The top flange of a welded 7.15 m track is a 6 m bar, 140 x 10 mm, lengthened at both ends. Design the end piece, which is the same for either end. Measured from the post's axis, the long bar begins 500 mm inward and the track stops 75 mm outward. A 6 mm web stands underneath on the centreline. The track is held down by four M12 socket screws with 18 mm heads, at 45 mm either way from the post's axis, both along and across the track. They sit on the lower flange, 130 mm beneath this piece, and go in from above. On top come a terminal box, with M5 screws 110 and 220 mm inward and 60 mm either side, and a cable saddle, with M5 screws 400 mm inward and 52 mm either side. The joint sees 2 kN m of track bending. 24 a year, indoors, painted.

It continues a 140 x 10 bar through a butt weld, so the same S235 flat is sawn to 575 mm. Nothing is gained by another section: 2 kN m on the track's 198,000 mm³ is only 10 MPa.

The real question is how to reach the hold-down screws below. Four 22 mm holes straight above them let the 18 mm heads and the driver through, and still leave the flange whole along its edges and over the web.

The box and saddle screw into six M5 threads cut right through the 10 mm bar, so no nuts have to be held under the flange. Both ends get all the holes, although only one carries the box. That keeps one drawing and one drilling set-up.

CAD program (CadQuery, mm):

```python
"""Upper flange end."""

import cadquery as cq

BOTH = (-1, 1)
SPAN = 7000
POST_W = 150
CAP_SCREWS = [(a * 45, b * 45) for a in BOTH for b in BOTH]
TRACK_W = 140
FLANGE_T = 10
TRACK_L, FLAT_L = SPAN + POST_W, 6000
TRACK_END_L = (TRACK_L - FLAT_L) / 2
SADDLE_X, SADDLE_Y = (1900, 2500, 3100), 52
BOX_X = 3335
BOX_SCREWS = [(a * 55, b * 60) for a in BOTH for b in BOTH]


end = (
    cq.Workplane("XY", origin=(-POST_W / 2, 0, 0))
    .box(TRACK_END_L, TRACK_W, FLANGE_T, centered=(False, True, False))
    .faces(">Z")
    .workplane(origin=(0, 0, 0))
    .pushPoints(CAP_SCREWS)
    .hole(22)  # the track screws and their driver pass here
    .pushPoints([(SPAN / 2 - SADDLE_X[-1], b * SADDLE_Y) for b in BOTH])
    .hole(5)
    .pushPoints([(SPAN / 2 - BOX_X + x, y) for x, y in BOX_SCREWS])
    .hole(5)
)

result = end
```
